- Collects the current of two electrode rolls and passes it to one terminal of a battery cell: 300 A at peak, with little heat.
- Datum: the terminal's axis and the lower face of its aluminium plate. The cell's middle lies towards -x.
- Terminal: the plate is 26 mm across, with a 16 mm weld recess. An 11 mm aluminium pilot stands 1.5 mm below it. The part joins both.
- Rolls: two bundles of aluminium foil, each 1.26 mm thick, are joined to the underside. They need flats from x = -45 to +7 mm, at y = ±14 to ±26 mm.
- Filling port: 11 mm across, straight above x = -37.5 mm. Electrolyte must fall through freely. Only one terminal has this port.
- Room: x = -48.5 to +14.5 mm, y = ±32.5 mm. Temperature: -40 to 70 °C.
- The cell's other terminal takes the same part, turned by half a turn. That makes 2,000,000 a year.

Foil on one side and a post on the other call for a flat, weldable conductor. A 1.5 mm sheet of 1050 aluminium does this: it conducts well and welds to both. One press stroke pierces and blanks it. It is then deburred, because a loose burr could short the rolls.

The current leaves the foil bundles along their inner edges. There the sheet offers 2 × 52 × 1.5 = 156 mm², or 1.9 A/mm² at 300 A. It crowds together near the post, so the temperature there must be measured.

The blank is 60 x 58 mm. It reaches 3 mm beyond the foil welds at each side and ends level with the terminal plate's edge. The 11.1 mm hole fits the pilot closely for a butt weld, and the sheet's thickness brings its underside level with the pilot's end.

A round-ended notch, 14 mm wide, clears the filling port by 1.5 mm and leaves two wings of 22 mm. The other terminal does not need the notch, but keeping it there saves a second tool.

The model, in CadQuery:

```python
"""Connector. About its post; the wings point to -x, each side of the fill port.

z = 0 is the underside, for the foil; the top, at z = 1.5, lies on the datum, the terminal plate's lower face.
"""

import cadquery as cq

TERMINAL_PITCH = 123
FILL_X = 24
PILOT_D = 11
PLATE_D = 26
WELD_PLAY = 0.1  # on the diameter of a butt weld
CONNECTOR_L, CONNECTOR_W, CONNECTOR_T, CONNECTOR_R, NOTCH_W = 60, 58, 1.5, 2, 14
POLES = (-TERMINAL_PITCH / 2, TERMINAL_PITCH / 2)

connector = (
    cq.Workplane("XY")
    .moveTo((PLATE_D - CONNECTOR_L) / 2, 0)
    .rect(CONNECTOR_L, CONNECTOR_W)
    .extrude(CONNECTOR_T)
    .moveTo(POLES[0], 0)
    .slot2D(2 * FILL_X + NOTCH_W, NOTCH_W)
    .cutBlind(CONNECTOR_T)
    .edges("|Z")
    .edges("<X or >X")
    .fillet(CONNECTOR_R)
    .moveTo(0, 0)
    .circle((PILOT_D + WELD_PLAY) / 2)
    .cutBlind(CONNECTOR_T)
)

result = connector
```
